Room light must stay out of a cabinet in which a camera photographs faintly glowing gels, so the 4 mm gap between the shut door's flat steel back and the front frame has to be closed all round. From the centreline and the bench, the frame's opening runs from 31 to 375 mm high and 186 mm to either side, leaning in by 23 degrees a side above about 280 mm; a switch and a cable grommet on the frame leave room out to 191 mm, and a rubber bumper on the door reaches 176 mm. The door turns on hinges 206.5 mm left and is held by a 36 N magnet 196.5 mm right, which must squeeze the part each time, at 10 to 40 °C, in 250 cabinets a year.

The magnet sets the limit. It can balance 36 x 403 / 206 = 70 N spread round the door, so the seal has to be very soft: open-cell foam, 5.5 mm thick, squeezed by 1.5 mm to fill the 4 mm gap.

The band is 8 mm wide and centred on the edge of the opening. Only its outer 4 mm is pressed against the frame; the inner half stands free in the opening and covers the edge. That keeps the squeezed area to about 4 x 1,370 = 5,500 mm², on which 70 N allows 13 kPa. A band lying fully on the frame would double the area and halve that pressure.

Its outer edge at 190 mm passes the switch and the grommet with 1 mm to spare.

A steel-rule die cuts it from self-adhesive sheet as one closed ring. Strips would leave a joint at each of the six corners, and each could leak light.

CAD program (build123d, mm):

```python
"""Door seal. Soft open-cell foam, squeezed from 5.5 to 4 on the frame all round."""

from math import radians, tan
from build123d import *

foam_t = 5.5
half = 203
shoulder = 285
lean = 23
jamb = 17
sill = 31
lintel = 375
seal_lap = 4


def edge_x(height, width=half):
    """Half the width at a height."""
    return width - max(height - shoulder, 0) * tan(radians(lean))


def rounded(corners, inset=0):
    """A polygon of (x, y, corner radius)."""
    with BuildSketch() as shape:
        Polygon(*[c[:2] for c in corners], align=None)
        for x, y, *radius in corners:
            if any(radius):
                fillet(shape.vertices().sort_by_distance((x, y, 0))[0], radius[0])
        if inset:
            offset(amount=-inset, kind=Kind.INTERSECTION)
    return shape.sketch


def mirrored(corners, inset=0):
    """The same from its right half."""
    return rounded([*corners, *[(-x, *rest) for x, *rest in reversed(corners)]], inset)


def gable(low, high, low_r=0, high_r=0, inset=0, width=half, knee_r=3):
    """The cabinet's outline between two heights."""
    knee = [(width, shoulder, knee_r)] if low < shoulder < high else []
    return mirrored([(edge_x(low, width), low, low_r), *knee, (edge_x(high, width), high, high_r)], inset)


def opening(low, high, margin, radius=3):
    """An opening between two heights that leaves a margin at the sides."""
    r = margin + radius
    return gable(low - margin, high + margin, r, r, margin, knee_r=r)


with BuildPart() as seal:
    with BuildSketch():
        add(opening(sill - seal_lap, lintel + seal_lap, jamb - seal_lap, 7))
        add(opening(sill + seal_lap, lintel - seal_lap, jamb + seal_lap), mode=Mode.SUBTRACT)
    extrude(amount=foam_t)

result = seal.part
```
